- Sacrificial element in the end stop of a robot's elbow joint.
- It lies between two hard steel caps, 22.3 mm apart, each Ø18 with a locating spigot Ø11.1, 2 mm long.
- Its axis runs 117 mm from the joint's, so the load comes end on.
- Must bear the drive's peak torque of 2,450 N m without lasting damage.
- In a runaway at full speed it must take about 0.65 kJ, with no more than 55 kN on the parts behind it. It may be destroyed and replaced.
- Sits in the open joint, in solvent vapour.
- 400 a year, plus spares.

Two loads pull against each other: firm at peak torque, soft in a crash. Peak torque gives 2,450 / 0.117 = 20.9 kN. A tube of 15 mm outside and 1.8 mm wall has 75 mm² of section, so it sees 281 MPa, below the 355 of S355. A 1.5 mm wall on the same bore would stand at 344 MPa, with hardly any margin.

Beyond yield, a short tube folds and takes energy all along its stroke. I estimate 0.65 kJ in 14 mm, which is 46 kN on average; the peak of 55 kN is to be tested. Solid bar would be far too stiff, and rubber would need more room.

The 11.4 mm bore slips over the spigots. The length is 22 mm, which leaves 0.3 mm to fit it between the caps. Normalised precision tube folds without cracking. Parting off is the only cut, and zinc plating keeps rust away.

The part in build123d (millimetres):

```python
"""Elbow buffer."""

from types import SimpleNamespace
from build123d import *

SMALL = SimpleNamespace(
    output_d=170, output_pcd=130, output_screw=10, output_screw_l=35, recess=4, web=20,
    flange_d=256, flange_z=(23, 43), nose_d=200, case_d=220, case_top=80, case_pcd=239, case_screw=8, case_screw_l=30, slots=(180,),
    tube=(49, 55), tube_out=120, seal=(72, 8), input_d=100, input_top=87, gear_pilot=68, gear_pcd=86, gear_screw=6,
    module=1.5, teeth=86, pinion_teeth=26, face=16, ratio=36,
    lid_r=98, lid_t=48, lid_wall=12, lid_boss=17, pocket=26, lid_pcd=170, lid_screw=6, lid_screw_l=60,
    motor=108, motor_l=200, motor_pilot=95, motor_pcd=115, motor_screw=8, shaft=19, key=(6, 2.5),  # IEC 60072 flange FF115
    bracket_x=-34, stop_r=118, stop_span=30, blade=(8, 1.5), stop_foot=(56, 14, 9), foot_screw=(6, 12), foot_screw_x=21,
    stop_block=(80, 18, 18), stop_corner=5.5, stop_groove=10.5, stop_screw=(6, 25), stop_screw_x=31, buffer=(15, 1.8, 22), buffer_cap=(18, 6))


def broken(profile):
    """A half section of (diameter, z) or (diameter, z, chamfer) as points (radius, z)."""
    points = [Vector(p[0] / 2, p[1]) for p in profile]
    cut = []
    for before, at, after, given in zip(points[-1:] + points, points, points[1:] + points[:1], profile):
        cut += [at + (other - at).normalized() * given[2] for other in (before, after)] if len(given) > 2 else [at]
    return [(p.X, p.Y) for p in cut]


def half_section(profile):
    with BuildSketch(Plane.XZ) as sketch:
        with BuildLine():
            Polyline(*broken(list(profile)), close=True)
        make_face()
    return sketch.sketch


def buffer_profile(j):
    d, wall, length = j.buffer
    return [(d - 2 * wall, 0), (d, 0), (d, length), (d - 2 * wall, length)]


profile = buffer_profile(SMALL)

with BuildPart() as body:
    revolve(half_section(profile), Axis.Z)

result = body.part
```
